- Drives the input of a hollow strain wave gear that rolls a robot's forearm.
- Belt: round-tooth, 3 mm pitch, 9 mm wide, 288 mm long. The motor's pulley has 34 teeth and flanges, and stands about 82 mm away.
- Step-down wanted: about 1.4 to 1. Rated torque here is 0.9 N·m, at up to 4,250 rpm.
- The gear's input ends in a flat ring, 34 mm outside and 21 mm inside, with six M3 threads on a 27.5 mm circle.
- A slow neighbour runs through the middle: a steel tube 19 mm across, which turns slowly and must never be touched.
- Dry, vented space; 300 a year.

With 34 teeth on the motor, 48 here give 1.41 to 1 and suit the belt's length at 82 mm centres.

The torque is small and the speed high, so aluminium 6061-T6 keeps the inertia low. The blank is turned; grooves and screw holes are then milled.

A recess of 34 mm, 3 mm deep, fits over the end of the gear's input and centres the pulley. The toothed rim reaches back over that end, so the 10 mm face adds only 7 mm to the drive's length. Between groove bottom and recess there is still about 4 mm of metal.

The bore is 21 mm, the same as the gear's, and leaves 1 mm all round the tube. Six plain 3.4 mm holes take the screws, whose heads stand on the face. The pulley needs no flanges, because those on the motor's pulley guide the belt.

The model, in CadQuery:

```python
"""J4 pulley."""

import math
import cadquery as cq

CLEAR = 3.4
BORE, IN_D, IN_PCD = 21, 34, 27.5
BELT_PITCH = 3
BELT_LAND = 0.38
GROOVE_W, GROOVE_DEPTH = 2, 1.3
TEETH = 48
DRIVEN_W, DRIVEN_PILOT = 10, 3  # the pulleys on the strain wave inputs
DRIVEN_WEB, DRIVEN_R = DRIVEN_W - DRIVEN_PILOT, TEETH * BELT_PITCH / math.tau - BELT_LAND
CHAMFER = 0.3

# bored as the gear's input is, to run clear of the steel tube
profile = [
    (BORE / 2, 0),
    (IN_D / 2, 0),
    (IN_D / 2, -DRIVEN_PILOT + CHAMFER),
    (IN_D / 2 + CHAMFER, -DRIVEN_PILOT),
    (DRIVEN_R, -DRIVEN_PILOT),
    (DRIVEN_R, DRIVEN_WEB),
    (BORE / 2, DRIVEN_WEB),
]

pulley = cq.Workplane("XZ").polyline(profile).close().revolve(360, (0, 0, 0), (0, 1, 0))

# HTD 3M grooves, the first on +X
grooves = (
    cq.Workplane("XY", origin=(0, 0, -DRIVEN_PILOT))
    .polarArray(DRIVEN_R - GROOVE_DEPTH + GROOVE_W, 0, 360, TEETH)
    .slot2D(2 * GROOVE_W, GROOVE_W)
    .extrude(DRIVEN_W)
)

holes = (
    cq.Workplane("XY")
    .polarArray(IN_PCD / 2, 0, 360, 6)
    .circle(CLEAR / 2)
    .extrude(DRIVEN_WEB)
)

result = pulley.cut(grooves).cut(holes)
```
